Along each side of a bomb disposal robot runs a handrail that the crew holds to steady it on a ramp. Near the front, a post on the hull carries the rail through this part.

- Post and rail are both 16 mm square tube in mild steel, with 1.5 mm walls.
- The post is upright and the rail runs fore and aft. Their facing sides are parallel and 104 mm apart, and the post's top end is level with the top of the rail.
- A hand load of 250 N at the rail's free front end becomes about 320 N here, up or down at the rail end of the part.
- It works outdoors, and the finished frame is painted.
- The joints are permanent.
- Two per robot, 60 a year.

This is a short cantilever: 320 N × 104 mm = 33 N·m at the post. I use the same 16 by 16 by 1.5 mm tube as its neighbours. With its rounded corners the section modulus is about 340 mm³, so the bending stress is 98 MPa against 235 for S235.

A closed tube also resists the twist that comes when someone pushes on the rail's free end, which a flat bar of the same weight would do poorly.

Being as wide as the post and the rail, it meets them face to face and can be welded all round. It is mild steel like them, so the frame welds and paints as one.

The shape is a plain length of 104 mm, sawn square at both ends, with no holes and no notches.

The model, in FreeCAD:

```python
"""Rail arm."""

import FreeCAD as App
import Part
from FreeCAD import Vector

HULL_X = 172
RAIL = 16
RAIL_X = 305
FOOT_T = 5
RAIL_WALL = 1.5
RAIL_CORNER = 3


def square_bar(size, r, length):
    """A square bar along X, centred on the axis, with its long edges rounded."""
    bar = Part.makeBox(length, size, size, Vector(0, -size / 2, -size / 2))
    return bar.makeFillet(r, [e for e in bar.Edges if e.BoundBox.XLength > length / 2])


def square_tube(size, wall, r, length):
    return square_bar(size, r, length).cut(square_bar(size - 2 * wall, r - wall, length))


def rail(length):
    return square_tube(RAIL, RAIL_WALL, RAIL_CORNER, length)


tube = rail(RAIL_X - RAIL / 2 - HULL_X - FOOT_T - RAIL)

result = tube
Part.show(result)
```
